The rubber diaphragm of an air-operated pump needs a reinforcement inside its 3 mm wall, to carry the pull of 7 bar air while the middle moves up to 15 mm each way. In radii from the shaft's axis, the rubber runs from 10.5 to 114 mm; it is flat out to 45 mm and beyond 90 mm, and between them its mid-surface rises in a smooth ring 13 mm high. Plates grip it out to 24 mm and covers from 90 mm outward, with sealing beads centred at 14.5 and 94.5 mm and 9 mm bolt holes at 104 mm. Each year 10,000 reinforcements go into the mould, and the rubber must cover both their faces.

Rubber alone would stretch under 7 bar, so a layer that bends easily but hardly stretches has to take the tension. At mid-stroke the crown of the fold has a radius of 18 mm, which gives 0.7 × 18 = 13 N per mm of width; towards the end of the stroke the fold flattens and this rises to about 15. Nylon cloth 0.5 mm thick carries this and still flexes with the rubber.

The cloth is shaped over a former before moulding. It then follows the 13 mm fold and lies in the middle of the wall, with 1.25 mm of rubber on each face. Laid in flat, it would wrinkle or come close to the surface. The fold meets the flat parts through 8 mm radii, so the cloth has no crease to crack along.

It starts at 10.5 mm, so the plates grip it over 13.5 mm. Outside it runs through the rim bead to 98 mm and stops 1.5 mm short of the bolt holes, which therefore cut no threads.

The part in OpenSCAD (millimetres):

```openscad
// Diaphragm ply.

$fn = 240;

CLAMP_R = 90;
ROLL_H = 13;
DISC_R = 50;
HUB_R = 10;
EDGE_R = 5;
BLEND_R = 8;
PLY_T = 0.5;
PLY_SPAN = [HUB_R + 0.5, 98];
ROLL = [DISC_R - EDGE_R, CLAMP_R];
ARC_STEPS = 20;

// Three tangent arcs that bulge toward +x, at x from the middle of the diaphragm's wall.
// Points are [radius, x].
function convolution(x) =
    let (
        r0 = ROLL[0],
        r1 = ROLL[1],
        turn = 2 * atan(2 * ROLL_H / (r1 - r0)),
        crown_r = (r1 - r0) / 2 / sin(turn) - BLEND_R,
        blend = BLEND_R - x,
        crown = crown_r + x,
        n = ARC_STEPS
    )
    concat(
        [for (i = [0 : n]) let (a = turn * i / n)
            [r0 + blend * sin(a), BLEND_R - blend * cos(a)]],
        [for (i = [1 : 2 * n - 1]) let (a = turn * (i / n - 1))
            [(r0 + r1) / 2 + crown * sin(a), ROLL_H - crown_r + crown * cos(a)]],
        [for (i = [n : -1 : 0]) let (a = turn * i / n)
            [r1 - blend * sin(a), BLEND_R - blend * cos(a)]]
    );

function reversed(points) = [for (i = [len(points) - 1 : -1 : 0]) points[i]];

// Half a section of a convoluted disc, between two radii.
module membrane(thickness, span) {
    t = thickness / 2;
    polygon(concat(
        [[span[0], -t]],
        convolution(-t),
        [[span[1], -t], [span[1], t]],
        reversed(convolution(t)),
        [[span[0], t]]
    ));
}

// Nylon cloth in the middle of the rubber: it carries the pressure, 15 N a mm at 7 bar.
module diaphragm_ply() {
    rotate([0, 90, 0])
        rotate_extrude()
            membrane(PLY_T, PLY_SPAN);
}

diaphragm_ply();
```
